Two flags run along the side of a vertical axis. One trips a sensor low down; the other trips the two sensors that this part carries, and the first flag must pass them without cutting their beams.

- Both sensors are T-shaped. Their ears are 26 x 6.4 mm, with M3 holes 19 mm apart, and their beam is 8.75 mm above the ears' seat.
- The sensors' centres are 27 mm apart along the axis.
- The second flag runs 20.75 mm from the axis's side wall.
- The first flag runs 8.75 mm from the wall, and its edge comes within 11.5 mm of the centreline of the wall's T-slot.
- The T-slot takes M3 square nuts.
- 300 a year.

The sensors' beam has to move out from 8.75 to 20.75 mm, so the riser is 12 mm thick. One bar under both sensors keeps them in line, where two loose spacers could each turn.

It is 54 mm long, which covers both pairs of ears: 27 + 26 = 53 mm. It is 8 mm high, a little more than the ears. That reaches 4 mm from the slot's centreline, so the first flag passes with 7.5 mm to spare.

Four plain 3.4 mm holes run straight through, in two pairs 19 mm apart. The sensors' own screws go through them into the slot nuts, so the riser needs no threads and slides along the slot with its sensors for setting. It is a small block with four holes, milled from 6061-T6 plate and anodised.

CAD program (OpenSCAD, mm):

```openscad
// Sensor riser.
//
// The origin is on the wall and the T-slot's centreline, midway between the sensors. x points out from the wall and y up along the vertical axis;
// the riser's height of 8 mm is along z, across the slot.

$fn = 96;

M3_CLEARANCE = 3.4;
SENSOR_HOLES = 19;  // T-shaped slot sensor
RAISED = [321, 348];  // the column's home and upper limit stand on a riser
RISER = [12, 54, 8];
BOTH = [-1, 1];
eps = 0.01;

module riser_holes() {
    middle = (RAISED[0] + RAISED[1]) / 2;
    for (y = RAISED, k = BOTH)
        translate([-eps, y - middle + k * SENSOR_HOLES / 2, 0])
            rotate([0, 90, 0])
                cylinder(d = M3_CLEARANCE, h = RISER[0] + 2 * eps);
}

module riser() {
    difference() {
        translate([0, -RISER[1] / 2, -RISER[2] / 2])
            cube(RISER);
        riser_holes();
    }
}

riser();
```
